A machine cabinet needs a floor that carries a filled glue pot, 10 kg on a round foot of 180 mm, without sagging more than 5 mm. It closes the opening inside four rails of 50 mm square mild-steel tube with 3 mm corner radii, whose top faces are level; measured from the opening's centre, the side rails' inner faces lie at 380 mm left and right, the front and rear rails' at 340 mm, and a post rises from each corner beyond those lines. The frame is welded in a jig and painted as one with whatever is fixed to it, it sees spilled water-based glue, and 200 floors are needed a year.

The span between the side rails is 760 mm, and that decides the shape. A flat 2 mm sheet has I = 678 × 2³ / 12 = 452 mm⁴, and 100 N in the middle would bend it 9.6 mm. Folding the front and rear edges down by 20 mm raises I to about 9,200 mm⁴, and the folds then sag only about 0.5 mm. Between them the flat sheet still dips by an estimated 4 mm.

I take DC01 steel, laser-cut and folded, because it welds to the tube and is painted with it. The sheet laps 12 mm on each side rail, which passes the tube's rounded corner and leaves 9 mm on the flat for the weld.

The folds hang inside the front and rear rails with 1 mm free at each, so the floor drops in although the welded frame varies a little. The laps stop 6 mm short of the posts. The top stays flat and open for wiping.

The part in build123d (millimetres):

```python
"""Floor. Laps on the side rails; its front and rear edges are folded down.

Drawn upside down: z = 0 is the top face, and the folds point to +z. x runs from side rail to side rail, from the opening's centre.
"""

from build123d import *

CUT = Mode.SUBTRACT


def both(size, middle=0):
    return (middle - size, middle + size)


CABINET_W = 860
CABINET_D = 780
TUBE = 50
BAY_W = CABINET_W - 2 * TUBE
BAY_D = CABINET_D - 2 * TUBE
TRAY_T = 2
FLOOR_LIP = 20
WELD_PLAY = 1
FLOOR_LAP = 12


def block(x, y, z, mode=Mode.ADD):
    """A box between the given pairs of coordinates."""
    with Locations((sum(x) / 2, sum(y) / 2, sum(z) / 2)):
        Box(abs(x[1] - x[0]), abs(y[1] - y[0]), abs(z[1] - z[0]), mode=mode)


def rect(x, y, r=0, mode=Mode.ADD):
    """A rectangle between the given pairs of coordinates."""
    size = abs(x[1] - x[0]), abs(y[1] - y[0])
    with Locations((sum(x) / 2, sum(y) / 2)):
        RectangleRounded(*size, r, mode=mode) if r else Rectangle(*size, mode=mode)


def drawn(section, plane, span, mode=Mode.ADD):
    """A section laid on the plane and run along the axis that is square to it."""
    way = Vector(*(abs(v) for v in plane.z_dir))
    extrude(Pos(way * span[0]) * (plane * section), span[1] - span[0], dir=way, mode=mode)


def channel(width, height, t):
    """The section of a sheet bent to a U, with an inside radius of one thickness."""
    with BuildSketch(mode=Mode.PRIVATE) as section:
        rect(both(width / 2), (0, 2 * height), 2 * t)
        rect(both(width / 2 - t), (t, 2 * height), t, CUT)
        rect(both(width), (height, 3 * height), mode=CUT)
    return section.sketch


depth = BAY_D - 2 * WELD_PLAY
with BuildPart() as floor:
    drawn(channel(depth, FLOOR_LIP, TRAY_T), Plane.YZ, both(BAY_W / 2 - WELD_PLAY))
    block(both(BAY_W / 2 + FLOOR_LAP), both(depth / 2 - 2.5 * TRAY_T), (0, TRAY_T))

result = floor.part
```
